A sealed bar light tilts on two journals, and this one also brings in its supply. It sits in a Ø25 recess, 3.5 mm deep, in the light's end cover. From the recess floor, a split block with a Ø25 H7 seat grips it from 6 to 31 mm. An 8 x 12 mm stop pin stands 6 mm proud at 18.5 mm. Four M3 screws come through the cover on a 17 mm circle, 45° and 135° from the pin, and reach 7 mm in. An M8 panel connector with an M10 x 1 thread, 6 mm long, and a 14 mm hexagon screws into the outer end; its three wires run on through a Ø5 bush in the cover's middle. Graphite dust must stay out. The clamped joint must hold 10 N m, and half of a 300 N lean rests on it. Yearly need: 150.

The wires can only enter on the tilt axis if the journal is hollow, so a Ø5 bore runs through it in line with the bush. I turn it from 6061 and anodise it; the cross holes and threads follow in a jig.

It is Ø24.96 and 32 mm long, which brings the connector's hexagon 1 mm clear of the block. A groove 2 mm from the inner end leaves 0.75 mm for a 1 mm O-ring against the recess wall, a squeeze of a quarter.

The M3 threads are 8 mm deep for the 7 mm of screw. At 10 N m each screw carries 10,000 / (4 x 8.5) = 294 N.

The stop pin's seat is 6.5 mm deep. Its drill point ends 3.6 mm from the axis and leaves 1.1 mm of wall to the wires' bore, so the seat can't go deeper. The M10 thread is 7 mm deep, so the connector seats on its face.

The part in build123d (millimetres):

```python
"""Feed stub."""

from build123d import *

PROFILE = 40
HALF = PROFILE / 2
WIDTH = 840
POST_X = WIDTH / 2 - HALF
PIVOT_D = 25
PIVOT_PLAY = 0.04
BLOCK_T = 25
STUB_END = POST_X + BLOCK_T / 2 + 1
PIN_D = 8
PIN_PROUD = 6
LIGHT_PIN_L = 12
PIN_ROOM = 0.5
STUB_CHAMFER = 0.5
LIGHT_L = 750
COVER_T, COVER_RECESS = 10, 3.5
CORD_GROOVE_W = 1.4
CORD_GROOVE_DEPTH = 0.75
STUB_RING_AT = 2
LIGHT_STUB_L = STUB_END - (LIGHT_L / 2 + COVER_T - COVER_RECESS)
LIGHT_STUB_PCD = 17
LIGHT_STUB_THREAD = 8
WIRE_BORE = 5
FEED_THREAD = 7
LIGHT_STUB_STAGGER = 45  # degrees from the stop pin to the nearest screws
PITCH = {3: 0.5, 4: 0.7, 5: 0.8, 6: 1, 8: 1.25, 10: 1, 12: 1, 16: 1.5}  # from M10 on, the connectors' fine threads
PRESS = 0.02  # interference of pins in their reamed seats
DRILL_POINT = 0.3  # its height, in diameters
ON_FLOOR = (Align.CENTER, Align.CENTER, Align.MIN)


def tapped(d, depth):
    """Blind tapped holes at the current locations, drilled three pitches deeper."""
    Hole(d / 2, depth)
    Hole((d - PITCH[d]) / 2, depth + 3 * PITCH[d])


def drilled(d, depth):
    """Blind holes at the current locations, with the drill's point."""
    Hole(d / 2, depth)
    with Locations(underside(-depth)):
        Cone(d / 2, 0, DRILL_POINT * d, align=ON_FLOOR, mode=Mode.SUBTRACT)


def underside(z=0):
    return Plane((0, 0, z), x_dir=(1, 0, 0), z_dir=(0, 0, -1))


def pin_seat(stub_length, pin_length):
    """The reamed hole for a stub's stop pin, which points along +x."""
    with Locations(Plane((PIVOT_D / 2, 0, stub_length - (STUB_END - POST_X)), z_dir=(1, 0, 0))):
        drilled(PIN_D - PRESS, pin_length - PIN_PROUD + PIN_ROOM)


def plain_stub():
    with BuildPart() as part:
        Cylinder((PIVOT_D - PIVOT_PLAY) / 2, LIGHT_STUB_L, align=ON_FLOOR)
        chamfer(part.edges().filter_by(GeomType.CIRCLE), STUB_CHAMFER)
        with BuildSketch(Plane.XZ):
            with Locations((PIVOT_D / 2, STUB_RING_AT)):
                Rectangle(2 * CORD_GROOVE_DEPTH, CORD_GROOVE_W)
        revolve(axis=Axis.Z, mode=Mode.SUBTRACT)
        with PolarLocations(LIGHT_STUB_PCD / 2, 4, LIGHT_STUB_STAGGER):
            tapped(3, LIGHT_STUB_THREAD)
    return part.part


key = 0

with BuildPart() as part:
    add(plain_stub())
    pin_seat(LIGHT_STUB_L - key, LIGHT_PIN_L)
    Hole(WIRE_BORE / 2)
    with Locations((0, 0, LIGHT_STUB_L)):
        tapped(10, FEED_THREAD)  # for the connector

result = part.part
```
